At the end of a cable duct's side, an arm carries one corner of a removable door. Take x outward from the side's end, y from the duct's back, z from the rack face; the duct ends at x 66.9.

The side has a socket 101 deep: walls at y 3.5 and 84, floor z 3.5, ledges z 10, lips from z 13.3, a 37.6 channel between the ledges centred on y 40, an M8 slot 39 deep and a 22 wide latch window from 58 to 88. The door's clip turns about y 268, z 11, in a 9.3 bore with a 5.5 throat open to the back; it rests at x 61.9, grips to 18 mm from its end, and may stand 6 away. The closing door may sag 8 mm; the clip's bevel lifts 4.5. A strut meets z 11 at x 54.9, with 5 mm screws at y 192.5 and 223.5. Side load 50 N; V-0; 24,000 a year.

The clip must slip off when the door is shut and stay on when it is open, so the pin is 9 across with two flats 5 apart. It is 34 long, so the clip still grips full section when it stands 6 mm away. A 50 N side load 10 mm from the lug gives 500 / 33 = 15 MPa in the pin.

The arm is moulded in PC-ABS V-0, 16 thick, with a 3 mm web and pockets on both faces. The mould parts in the pin's middle plane, so the pin needs no slide.

At the duct's foot, a 5 mm lug carries the door's weight. Its nose has a ramp rising 4 mm over 8, which with the clip's bevel lifts a sagging door. Two 5.5 holes in the web pass the strut's screws. At the base, a flanged trough slides into the socket and a barbed latch drops into its window.

The model, in CadQuery:

```python
"""Left arm."""

from math import radians, tan
import cadquery as cq

HEIGHT = 2134
WIDTH = 152
U = 44.45  # rack unit of the 19-inch rack, EIA-310: one finger and one opening a unit
DRAFT = 1
PLAY = 0.3  # between mouldings that slide together
FLOOR_R = 0.8  # round the floors of pockets
FORMING_HOLE = 5.5
LONG_UNITS, SHORT_UNITS = 19, 7
LONG, SHORT = LONG_UNITS * U, SHORT_UNITS * U
WALL, RIB = 3.5, 2
SPINE_D = 88
SPINE_T = 16
SEAM = 0.2  # the backs stand off the middle plane, clear of each other's gate marks
SOCKET_Y = (WALL, SPINE_D - 4)  # the front wall is thicker here, where it bridges the lips' windows
JOINT_Y = 40
RACK_SLOT_AT, RACK_SLOT = 39, (18, 9)  # M8 rack bolt on an ISO 7093 washer of 24, at 4 N m; a post 76 deep takes one channel's column of slots
CATCH_AT = 58
TONGUE_L, TONGUE_T, TROUGH_W, TROUGH_TOP = 100, 3, 37, 15.5
FLANGE_Z, TONGUE_FIT = 10, 0.05  # the tongue's flanges ride on the gussets, snug between the walls so that an arm doesn't droop
LATCH_L, LATCH_W, LATCH_SLIT, BARB, BARB_L = 24, 18, 2, 1.2, 8
ARM_BASE = (HEIGHT - 2 * LONG - SHORT) / 2
ARM_H, ARM_Y, ARM_RIM, ARM_RIB_Y, ARM_WEB, ARM_R = 44, 247, 3, 232, 3, 3
LUG_T, LUG_REACH, LUG_R = 5, 13, (6, 4)
RAMP_L, RAMP_H = 8, 4  # on the lug's nose: lifts a sagging door as it shuts
PIN_X, PIN_Y = 65, 268
PIN_D, PIN_FLATS, PIN_L = 9, 5, 34  # the flats pass a clip's throat only while the door is shut
PIN_Z = WIDTH / 2 - PIN_X
STRUT_Y = (187, 229)
STRUT_BLOCK = (15, 11)
STRUT_SCREWS = (STRUT_Y[0] + STRUT_BLOCK[1] / 2, STRUT_Y[1] - STRUT_BLOCK[1] / 2)
STRUT_AT = (ARM_RIM + (ARM_H - RIB) / 2) / 2  # from the end, in the middle of the arm's outer row of pockets
SLOPE = tan(radians(DRAFT))
BUTT = -SLOPE * (PIN_Z - WALL)  # a tongue's shoulder lies flat on the drafted end of a long side


def span(middle, size):
    return middle - size / 2, middle + size / 2


def drafted(plan, z0, z1):
    """A plan raised or sunk from z0 to z1, narrowing as it goes."""
    return cq.Workplane(origin=(0, 0, z0)).placeSketch(plan).extrude(z1 - z0, taper=DRAFT)


def pad(xs, ys, z0, z1, radius=0):
    """A drafted block or window."""
    plan = cq.Sketch().push([(sum(xs) / 2, sum(ys) / 2)]).rect(xs[1] - xs[0], ys[1] - ys[0]).reset()
    if radius:
        plan = plan.vertices().fillet(radius).reset()
    return drafted(plan, z0, z1)


def pocket(xs, ys, z0, z1, radius):
    """A drafted pocket from z0 to its floor at z1, round in all its corners."""
    return pad(xs, ys, z0, z1, radius).faces(">Z" if z1 > z0 else "<Z").edges().fillet(FLOOR_R)


def tongue():
    """A trough between two raised flanges. It reaches from x = 0 into the socket of a long side; its latch drops into the window there."""
    edge, free, floor = SLOPE * PIN_Z + TONGUE_FIT, -CATCH_AT - PLAY, WALL + TONGUE_T
    ys = span(JOINT_Y, LATCH_W)
    flanges = (
        cq.Sketch()
        .push([((1 - TONGUE_L) / 2, sum(SOCKET_Y) / 2)])
        .rect(TONGUE_L + 1, SOCKET_Y[1] - SOCKET_Y[0] - 2 * edge)
        .reset()
        .vertices("<X")
        .chamfer(3)
        .reset()
    )
    part = drafted(flanges, PIN_Z, FLANGE_Z).union(drafted(flanges, PIN_Z, FLANGE_Z + TONGUE_T))
    for z in (WALL, TROUGH_TOP):
        part = part.union(pad((-TONGUE_L, 1), span(JOINT_Y, TROUGH_W), PIN_Z, z))
    for z in (0, SPINE_T):
        part = part.union(pad((BUTT, ARM_RIM - 0.5), (RIB, SPINE_D - WALL), PIN_Z, z))
    rack_slot = (
        cq.Workplane(origin=(-RACK_SLOT_AT, JOINT_Y, floor))
        .slot2D(*RACK_SLOT)
        .extrude(WALL - floor, taper=DRAFT)
    )
    barb = (
        cq.Workplane("XZ", origin=(0, ys[1], 0))
        .polyline([(free, WALL), (free - BARB_L, WALL), (free - 2, WALL - BARB), (free, WALL - BARB)])
        .close()
        .extrude(LATCH_W)
    )
    return (
        part
        .cut(pad((TONGUE_T - TONGUE_L, 0.4), span(JOINT_Y, TROUGH_W - 2 * TONGUE_T), SPINE_T, floor))
        .cut(rack_slot)
        .cut(pad((free - LATCH_L, free + LATCH_SLIT), span(JOINT_Y, LATCH_W + 2 * LATCH_SLIT), floor, WALL))
        .union(pad((free - LATCH_L - 1, free), ys, WALL, floor))
        .union(barb)
    )


def make_left_arm():
    """A web ribbed on both faces, with a tongue at its base and the door's hinge pin under its lug."""
    inner, lug, nose = ARM_BASE - ARM_H, ARM_BASE - LUG_T, PIN_Y + LUG_REACH
    arm_plan = (
        cq.Sketch()
        .polygon([(BUTT, SEAM), (ARM_BASE, SEAM), (ARM_BASE, ARM_Y), (inner, ARM_Y),
                  (inner, SPINE_D), (BUTT, SPINE_D), (BUTT, SEAM)])
        .vertices(">>X[1]")
        .fillet(ARM_R)
        .reset()
    )
    lug_plan = cq.Sketch().polygon([
        (lug, ARM_RIB_Y), (ARM_BASE, ARM_RIB_Y), (ARM_BASE, nose), (lug + RAMP_H, nose),
        (lug, nose - RAMP_L), (lug, ARM_RIB_Y),
    ])
    middle = inner + ARM_H / 2
    rows = [(inner + RIB, middle - RIB / 2), (middle + RIB / 2, ARM_BASE - ARM_RIM)]
    columns = [(ARM_RIM, SPINE_D - RIB), (SPINE_D, ARM_RIB_Y - RIB), (ARM_RIB_Y, ARM_Y - ARM_RIM)]
    cells = [((ARM_RIM, inner), columns[0])] + [(xs, ys) for xs in rows for ys in columns]

    pin_base = (lug + 1, PIN_Y, PIN_Z)
    pin = (
        cq.Workplane(origin=pin_base)
        .moveTo(0, 0)
        .lineTo(0, PIN_D / 2)
        .lineTo(PIN_D / 2 - PIN_L - 1, PIN_D / 2)
        .tangentArcPoint((-PIN_L - 1, 0), relative=False)
        .close()
        .revolve(360, (0, 0, 0), (1, 0, 0))
        .intersect(cq.Workplane(origin=pin_base).box(4 * PIN_L, 2 * PIN_D, PIN_FLATS))
    )

    part = drafted(arm_plan, PIN_Z, 0).union(drafted(lug_plan, PIN_Z, 0))
    part = part.union(drafted(arm_plan, PIN_Z, SPINE_T).union(drafted(lug_plan, PIN_Z, SPINE_T)))
    for face, radius in zip(("<Z", ">Z"), LUG_R):
        part = part.faces(face).edges(">Y").fillet(radius)
    for xs, ys in cells:
        for z0, z1 in ((0, PIN_Z - ARM_WEB), (SPINE_T, PIN_Z)):
            part = part.cut(pocket(xs, ys, z0, z1, 1.5))
    screw_holes = (
        cq.Workplane(origin=(0, 0, PIN_Z))
        .pushPoints([(ARM_BASE - STRUT_AT, y) for y in STRUT_SCREWS])
        .circle(FORMING_HOLE / 2)
        .extrude(-ARM_WEB)
    )
    return part.cut(screw_holes).union(pin).union(tongue())


result = make_left_arm()
```
